Thigh-side body of a prosthetic knee, turning round a fluid brake. Datum: centre of the knee axis; x forward, y up, z along the axis; angles from x over y.
- Bearings: two, 45 x 58 x 7 mm, inner faces at z ±14.5.
- Seals: outside Ø55, z ±10.2 to ±12.6. They stay with the shin, and their lips slide in this part.
- Brake rings: Ø52.2, within z ±9.4, with 16 teeth 3.8 wide reaching radius 27.1. They run in oil that is a third iron powder, filled after closing.
- Above: an ISO 24562 receiver on a dome of R26, centred at y 16.
- Two driver tongues, 2.2 thick, at radius 31 and 30°, reaching in to z ±16.8. They span ±6° at +z and ±20° at −z.
- Shin side plates at z ±21.8; a fixed tooth behind and below at radius 32.5.
- Bumpers, 34 long: one at 290°, radius 32.5 to 39, takes 132 N·m; one meets a flank at x −21, y 26 to 32.5, with 215 N·m.
- Must not conduct magnetic flux.
- 1,500 a year.

Strength without magnetism points to aluminium. I choose 7075-T6, milled from a block, with dome and pyramid in one piece so that no joint lies in the load path.

The front is a drum of radius 34, which leaves 5 mm round the bearings, enough for the tongues' pockets. Behind, radius 32 clears the fixed tooth by 0.5 mm and still leaves 3 mm.

The 16 grooves are 4 mm wide and end at radius 27.2. The seal bores have radius 27.5, so a broach passes straight through. Ramps of 20° at their mouths lead the seal lips in.

The lips slide on these bores in oil with iron powder. Bare aluminium would score and leak, and the brake would lose its fluid, so both seal bores get a hard-anodised layer 0.05 mm thick, honed to Ra 0.2 and to Ø55 over the layer. It covers their ramps too, so that its edge can't catch the lips on their way in. The layer may run on through the ring bore between them, but all else is masked, bearing seats and filling thread too: it would narrow the tongues' pockets by about 0.05 mm, more than their 0.04 mm of play, and weaken lug and pyramid against fatigue.

A lug 34 mm wide rises to radius 38 to meet the extension bumper. At about 35.5 mm it takes 132 / 0.0355 = 3.7 kN, so its root has a 1.5 mm radius instead of a sharp corner. The boss's flat rear flank is the other stop.

The M4 filling hole opens into a groove, not onto a land, so oil can run along the stack.

CAD program (FreeCAD, mm):

```python
"""Housing."""

import math
import FreeCAD as App
import Part
from FreeCAD import Vector

LEAD = 0.4  # lead-in chamfer of seats and spigots
SLIP = 0.02
DOME_R, DOME_FOOT, DOME_TOP = 26, 16, 24
PYRAMID_W, PYRAMID_TOP, PYRAMID_D, PYRAMID_SLOPE, PYRAMID_ROOT = 17.5, 35.5, 21.5, 14, 3.2
ROTORS, BLADE_T, GAP = 40, 0.2, 0.032
BLADE_STEP = BLADE_T + GAP
STACK = (2 * ROTORS + 1) * BLADE_STEP + GAP
DRUM_BORE, DRUM_GROOVES, DRUM_GROOVE_W, DRUM_GROOVE_R, DRUM_GROOVE_CORNER = 52.4, 16, 4, 27.2, 0.6
SEAL_BORE = 55  # over a hard-anodised layer of 0.05, honed to Ra 0.2
SEAL_Z = (10.2, 12.6)
SEAL_LEAD = (0.5, 1.4)
BEARING_Z = 14.5
BEARING_SEAT_D = 57.98
SHOULDER_Z = STACK / 2 + 0.2
FILL_ANGLE = 157.5
HUB_R, DRUM_HALF, UPPER_DOME, BOSS_HALF, HUB_CHAMFER = 34, 21.3, 16, 21, 0.6
RELIEF_R, RELIEF_FILLET, STOP_ANGLE = 32, 8.5, 290
STOP_R, STOP_W, STOP_LAND, STOP_RAMP, STOP_ROOT, STOP_TIP = 38, 34, 4, 16, 1.5, 0.6  # land and ramp end so many degrees from its face
TONGUE_W, TONGUE_R, TONGUE_ANGLE, TONGUE_FLOOR, ARM_SPREAD, LEVER_SPREAD = 2.2, 31, 30, 16.8, 6, 20  # the driver tongues in the drum's ends; ARM_SPREAD is at +z, LEVER_SPREAD at -z
ORIGIN, AXIS = Vector(0, 0, 0), Vector(0, 0, 1)


def polar(r, angle):
    return Vector(r * math.cos(math.radians(angle)), r * math.sin(math.radians(angle)), 0)


def dome_radius(height):
    return math.sqrt(DOME_R**2 - height**2)


def line(start, end):
    return Part.LineSegment(start, end).toShape()


def arc(start, middle, end):
    return Part.Arc(start, middle, end).toShape()


def short_arc(centre, start, end):
    """The shorter arc about centre from start to end."""
    out = ((start + end) * 0.5 - centre).normalize()
    return arc(start, centre + out * (start - centre).Length, end)


def rounded(before, corner, after, radius):
    """The start, arc and end of the fillet between two straight lines."""
    u, v = (before - corner).normalize(), (after - corner).normalize()
    half = u.getAngle(v) / 2
    start = corner + u * (radius / math.tan(half))
    end = corner + v * (radius / math.tan(half))
    centre = corner + (u + v).normalize() * (radius / math.sin(half))
    return start, short_arc(centre, start, end), end


def prism(edges, half):
    """An outline in XY extruded half to each side."""
    face = Part.Face(Part.Wire(edges))
    face.translate(Vector(0, 0, -half))
    return face.extrude(Vector(0, 0, 2 * half))


def half_section(*points):
    """The (radius, z) section of a turned piece."""
    corners = [Vector(r, 0, z) for r, z in points]
    return Part.Face(Part.makePolygon(corners + corners[:1]))


def pyramid_half(z):
    return PYRAMID_W / 2 - (PYRAMID_TOP - z) * math.tan(math.radians(PYRAMID_SLOPE))


def pyramid_flank():
    """What is cut away beside one of the undercut faces, down to its round root."""
    root = Vector(pyramid_half(DOME_TOP), -PYRAMID_D, DOME_TOP)
    low = Vector(DOME_R, -PYRAMID_D, DOME_TOP)
    high = Vector(DOME_R, -PYRAMID_D, PYRAMID_TOP)
    top = Vector(PYRAMID_W / 2, -PYRAMID_D, PYRAMID_TOP)
    start, fillet, end = rounded(top, root, low, PYRAMID_ROOT)
    face = Part.Face(Part.Wire([fillet, line(end, low), line(low, high), line(high, top), line(top, start)]))
    return face.extrude(Vector(0, 2 * PYRAMID_D, 0))


def dome():
    """A dome with its pyramid, about the dome's centre."""
    rim = PYRAMID_D / 2
    foot, top = Vector(dome_radius(DOME_FOOT), 0, DOME_FOOT), Vector(rim, 0, dome_radius(rim))
    profile = Part.makePolygon([top, Vector(rim, 0, PYRAMID_TOP - LEAD), Vector(rim - LEAD, 0, PYRAMID_TOP),
                                Vector(0, 0, PYRAMID_TOP), Vector(0, 0, DOME_FOOT), foot])
    face = Part.Face(Part.Wire(profile.Edges + [short_arc(ORIGIN, foot, top)]))
    solid = face.revolve(ORIGIN, AXIS, 360)
    for quarter in range(4):  # the faces for the set screws
        solid = solid.cut(pyramid_flank().rotated(ORIGIN, AXIS, 90 * quarter))
    return solid.removeSplitter()


BOSS_TOP = UPPER_DOME + DOME_FOOT
FLANK_ANGLE = math.degrees(math.atan2(BOSS_TOP, BOSS_HALF) - math.acos(HUB_R / math.hypot(BOSS_TOP, BOSS_HALF)))  # where the boss's flank leaves the drum
ROOT_END = polar(math.sqrt((RELIEF_R + STOP_ROOT)**2 - STOP_ROOT**2), STOP_ANGLE)  # where the round root meets the stop's face


def boss_and_relief():
    """The outline from the boss's flank round the back to the stop's face."""
    flank = polar(HUB_R, FLANK_ANGLE)
    right, left = Vector(BOSS_HALF, BOSS_TOP, 0), Vector(-BOSS_HALF, BOSS_TOP, 0)

    heel_x = -BOSS_HALF - RELIEF_FILLET
    heel = Vector(heel_x, math.sqrt((RELIEF_R + RELIEF_FILLET)**2 - heel_x**2), 0)
    heel_start = Vector(-BOSS_HALF, heel.y, 0)
    heel_end = heel * (RELIEF_R / (RELIEF_R + RELIEF_FILLET))

    root_angle = STOP_ANGLE - math.degrees(math.asin(STOP_ROOT / (RELIEF_R + STOP_ROOT)))
    root, root_start = polar(RELIEF_R + STOP_ROOT, root_angle), polar(RELIEF_R, root_angle)

    return [
        line(flank, right),
        line(right, left),
        line(left, heel_start),
        short_arc(heel, heel_start, heel_end),
        arc(heel_end, polar(RELIEF_R, 180), root_start),
        short_arc(root, root_start, ROOT_END),
    ]


def housing_outline():
    """A drum in front, a boss on top, and behind a relief that ends in the round root of the extension stop."""
    start = polar(HUB_R, STOP_ANGLE)
    return boss_and_relief() + [
        line(ROOT_END, start),
        arc(start, polar(HUB_R, 0), polar(HUB_R, FLANK_ANGLE)),
    ]


def stop_outline():
    """The housing's outline through the lug of the extension stop."""
    tip, foot = polar(STOP_R, STOP_ANGLE), polar(HUB_R, STOP_ANGLE + STOP_RAMP)
    land = polar(STOP_R, STOP_ANGLE + STOP_LAND)
    tip_start, tip_arc, tip_end = rounded(ROOT_END, tip, land, STOP_TIP)

    # the fillet between the ramp and the drum
    along = (foot - land).normalize()
    out = Vector(along.y, -along.x, 0)
    height = foot.dot(out) + RELIEF_FILLET
    centre = out * height - along * math.sqrt((HUB_R + RELIEF_FILLET)**2 - height**2)
    foot_start = centre - out * RELIEF_FILLET
    foot_end = centre * (HUB_R / (HUB_R + RELIEF_FILLET))

    return boss_and_relief() + [
        line(ROOT_END, tip_start),
        tip_arc,
        line(tip_end, land),
        line(land, foot_start),
        short_arc(centre, foot_start, foot_end),
        arc(foot_end, polar(HUB_R, 0), polar(HUB_R, FLANK_ANGLE)),
    ]


def arc_slot(radius, width, middle, half):
    """A slot round the knee axis, half degrees to each side of middle."""
    first, last = middle - half, middle + half
    inner, outer = radius - width / 2, radius + width / 2
    return Part.Face(Part.Wire([
        arc(polar(outer, first), polar(outer, middle), polar(outer, last)),
        arc(polar(outer, last), polar(radius, last) + polar(width / 2, last + 90), polar(inner, last)),
        arc(polar(inner, last), polar(inner, middle), polar(inner, first)),
        arc(polar(inner, first), polar(radius, first) + polar(width / 2, first - 90), polar(outer, first)),
    ]))


def tongue_pocket(end):
    return arc_slot(TONGUE_R, TONGUE_W + 2 * SLIP, TONGUE_ANGLE, ARM_SPREAD if end > 0 else LEVER_SPREAD)


def drum_grooves():
    """The grooves for the brake rings' teeth."""
    groove = Part.makeBox(3, DRUM_GROOVE_W, 2 * SEAL_Z[1], Vector(DRUM_GROOVE_R - 3, -DRUM_GROOVE_W / 2, -SEAL_Z[1]))
    groove = groove.makeFillet(DRUM_GROOVE_CORNER, [e for e in groove.Edges if e.BoundBox.ZLength > SEAL_Z[1]])
    return [groove.rotated(ORIGIN, AXIS, i * 360 / DRUM_GROOVES) for i in range(DRUM_GROOVES)]


def drum_front(edges):
    """Of the housing's edges at its two ends, those that show."""
    return [e for e in edges if abs(e.CenterOfMass.z) > DRUM_HALF - LEAD and e.CenterOfMass.x > BOSS_HALF]


seat, seal, bore = BEARING_SEAT_D / 2, SEAL_BORE / 2, DRUM_BORE / 2
steps = [(0, DRUM_HALF), (seat + LEAD, DRUM_HALF), (seat, DRUM_HALF - LEAD), (seat, BEARING_Z), (seal + SEAL_LEAD[0], BEARING_Z), (seal, BEARING_Z - SEAL_LEAD[1]),
         (seal, SHOULDER_Z), (bore + LEAD, SHOULDER_Z), (bore, SHOULDER_Z - LEAD)]

part = prism(housing_outline(), DRUM_HALF)
part = part.makeChamfer(HUB_CHAMFER, drum_front(part.Edges))
part = part.fuse(prism(stop_outline(), STOP_W / 2)).removeSplitter()
on_drum = App.Placement(Vector(0, UPPER_DOME, 0), App.Rotation(Vector(1, 0, 0), -90))
part = part.fuse(dome().transformed(on_drum.toMatrix())).removeSplitter()
part = part.cut(half_section(*steps, *[(r, -z) for r, z in steps[::-1]]).revolve(ORIGIN, AXIS, 360))
for groove in drum_grooves():
    part = part.cut(groove)
for end in (1, -1):
    pocket = tongue_pocket(end).translated(Vector(0, 0, end * TONGUE_FLOOR))
    part = part.cut(pocket.extrude(Vector(0, 0, end * DRUM_HALF)))
part = part.cut(Part.makeCylinder(4 / 2, RELIEF_R - bore + 2, polar(bore - 1, FILL_ANGLE), polar(1, FILL_ANGLE)))  # filling hole

result = part.removeSplitter()
Part.show(result)
```
